This is the flexing gear of a 50:1 strain wave unit; it passes torque outward to a robot link. Heights start at the link's flat face.

Inside, a 33.9 × 4 mm flexible bearing, front at 15.7 mm, presses out two opposite lobes by 0.28 mm at 2,000 r/min, for 10,000 hours. Outside, a fixed gear has 102 teeth, module 0.35, tips 35.2 mm, roots 36.2 mm, from 11.6 to 15.7 mm. You enter from the link side through a 37 mm clear bore that starts at 3 mm.

The output bearing has a seat at 2.4 mm and a 58.49 mm spigot ending at 0.9 mm. On 64 mm lie eight M3 link bolts every 45° from 0°, M2 threads at 22.5° + 90° steps and a 2 mm dowel hole at 67.5°. The link's pilot bore is 70 mm.

Torque: 23 N m momentarily, 12 N m at starts. Greased. Make 5,000 a year.

Two lobes at 2,000 r/min for 10,000 hours make 2.4 × 10⁹ cycles, so the wall must bend below its endurance limit. Tube and diaphragm are 0.15 mm thick, and the diaphragm is free out to 52 mm. A 0.65 mm recess keeps it off the link. Shear at 23 N m is 23,000 / (2π × 17.03² × 0.15) = 84 MPa. Bending at the 1 mm knee is estimated at 245 MPa, still to be tested.

The material is 42CrMo4, forged and tempered before cutting. It is turned, and hobbed while the wall is thick. Tube, tips, diaphragm and socket are then finished on a mandrel in one holding.

A hundred teeth give 50:1. The tube flares as it flexes, so the tips fall from 35.5 mm at the crown to 35.4 mm in front and 35.2 mm behind. The 58.5 mm socket centres the flange, and countersinks hide the M2 heads. At 69.9 mm, the flange stays inside the link's pilot bore.

The model, in build123d:

```python
"""Flexspline."""

import math
from build123d import *

OUTSIDE_D = 70  # size 14 hat unit interface: pilot 70 h7
FLANGE_Z = 2.4  # the seam between flexspline and outer ring
BOLTS, BOLT_CIRCLE, BOLT_D = 8, 64, 3.5  # size 14 hat unit interface: M3 through bolts
EDGE, LEAD_IN = 0.15, 0.3
WAVE_Z = 15.7  # front of cam, bearing and flexspline
WAVE_D = 33.9
RATIO, MODULE = 50, 0.35
FLEX_TEETH = 2 * RATIO
PITCH_D = MODULE * FLEX_TEETH
FLEX_ROOT_D, FLEX_TIP_D, FLEX_ROOT_R = 34.5, 35.5, 0.14
PRESSURE_ANGLE, FLEX_SPACE = 25, 0.52
FACE_WIDTH, CROWN_Z = 3.8, 14  # the teeth are relieved both ways from their crown, so that the flare puts no load on their ends
LEAD_RELIEF, FRONT_TIP_D, REAR_TIP_D = 0.025, 35.4, 35.2  # the spaces run that much deeper toward the front, and the tips fall to both ends
RIM_LIFT, TIP_ROOM = 0.3, 0.05  # the most that the relieved teeth rise, and the room then left at every tip and root
SPLINE_TIP_D, SPLINE_ROOT_D = FLEX_ROOT_D + 2 * (RIM_LIFT + TIP_ROOM), FLEX_TIP_D + 2 * (RIM_LIFT + TIP_ROOM)
WALL, KNEE_R = 0.15, 1  # of tube and diaphragm
TUBE_D = WAVE_D + 2 * WALL
DIAPHRAGM_Z = 0.8  # its front, which is also the floor of the socket
RECESS_D, RECESS_R = 52, 0.4  # where the diaphragm ends; the recess behind it keeps it clear of the user's flange
SOCKET_D = 58.5
FLANGE_D = OUTSIDE_D - 0.1  # just under the 70 h7 pilot
RIM_RAMP, RIM_CHAMFER = 0.7, 0.2
FLANGE_SCREWS, FLANGE_SCREW_ANGLE = 4, 22.5  # between the bolts; they keep the set together until it is bolted in
FLANGE_SCREW_HOLE = 2.4
FLANGE_SINK_D = 4.6
FLANGE_DOWELS, FLANGE_DOWEL_ANGLE = 1, 67.5  # it only clocks the flange, and goes in when that is seated
DOWEL_D = 2


def corners(sketch, *points):
    """The vertices of a section that lie at these (radius, z)."""
    return [v for v in sketch.vertices() if any(math.dist((v.X, v.Y), p) < 1e-4 for p in points)]


def involute(radius):
    """How far round the flexspline's flank has unwound at that radius, in degrees."""
    pressure = math.acos(PITCH_D / 2 * math.cos(math.radians(PRESSURE_ANGLE)) / radius)
    return math.degrees(math.tan(pressure) - pressure)


def flex_space():
    """One space between the flexspline's teeth, on +X."""
    half = math.degrees(FLEX_SPACE / PITCH_D) - involute(PITCH_D / 2)
    root, middle, top = [Vector(d / 2, 0).rotate(Axis.Z, half + involute(d / 2)) for d in (FLEX_ROOT_D, SPLINE_TIP_D, SPLINE_ROOT_D)]
    with BuildSketch() as space:
        with BuildLine():
            ThreePointArc(root, middle, top)
            Line(root, (root.X, 0))
            Line(top, (top.X, 0))
            mirror(about=Plane.XZ)
        make_face()
        fillet(corners(space, (root.X, root.Y), (root.X, -root.Y)), FLEX_ROOT_R)
    return space.sketch


# The wave generator springs its rim into mesh at the long axis, and 0.12 or more clear at the short one.
# It is drawn round, as machined, so its tips stand 0.15 into the spline's all round
with BuildPart() as space:
    with BuildSketch(Plane.XY.offset(CROWN_Z)) as profile:
        add(flex_space())
    extrude(amount=WAVE_Z - FACE_WIDTH - RIM_RAMP - CROWN_Z)
    fall = Vector(-LEAD_RELIEF, 0, WAVE_Z - CROWN_Z)
    extrude(profile.sketch, amount=2 * fall.length, dir=fall.normalized())
with BuildPart() as flexspline:
    with BuildSketch(Plane.XZ) as section:
        floor_z, rim_z = DIAPHRAGM_Z - WALL, WAVE_Z - FACE_WIDTH
        Polygon((RECESS_D / 2, 0), (FLANGE_D / 2, 0), (FLANGE_D / 2, FLANGE_Z), (SOCKET_D / 2, FLANGE_Z), (SOCKET_D / 2, DIAPHRAGM_Z),
                (TUBE_D / 2, DIAPHRAGM_Z), (TUBE_D / 2, rim_z - RIM_RAMP), (REAR_TIP_D / 2, rim_z), (FLEX_TIP_D / 2, CROWN_Z),
                (FRONT_TIP_D / 2, WAVE_Z), (WAVE_D / 2, WAVE_Z), (WAVE_D / 2, floor_z), (RECESS_D / 2, floor_z), align=None)
        fillet(corners(section, (TUBE_D / 2, DIAPHRAGM_Z)), KNEE_R)
        fillet(corners(section, (WAVE_D / 2, floor_z)), KNEE_R + WALL)
        fillet(corners(section, (RECESS_D / 2, floor_z)), RECESS_R)
        chamfer(corners(section, (FLANGE_D / 2, FLANGE_Z), (SOCKET_D / 2, FLANGE_Z), (RECESS_D / 2, 0), (WAVE_D / 2, WAVE_Z)), EDGE)
        chamfer(corners(section, (FLANGE_D / 2, 0)), LEAD_IN)
        chamfer(corners(section, (FRONT_TIP_D / 2, WAVE_Z)), RIM_CHAMFER)
    revolve(axis=Axis.Z)
    with PolarLocations(BOLT_CIRCLE / 2, BOLTS):
        Hole(BOLT_D / 2)
    with PolarLocations(BOLT_CIRCLE / 2, FLANGE_DOWELS, FLANGE_DOWEL_ANGLE), Locations(Rot(180, 0, 0)):
        CounterSinkHole(DOWEL_D / 2, DOWEL_D / 2 + LEAD_IN, counter_sink_angle=90)
    with PolarLocations(BOLT_CIRCLE / 2, FLANGE_SCREWS, FLANGE_SCREW_ANGLE), Locations(Rot(180, 0, 0)):
        CounterSinkHole(FLANGE_SCREW_HOLE / 2, FLANGE_SINK_D / 2, counter_sink_angle=90)
    with PolarLocations(0, FLEX_TEETH):
        add(space.part, mode=Mode.SUBTRACT)

result = flexspline.part
```
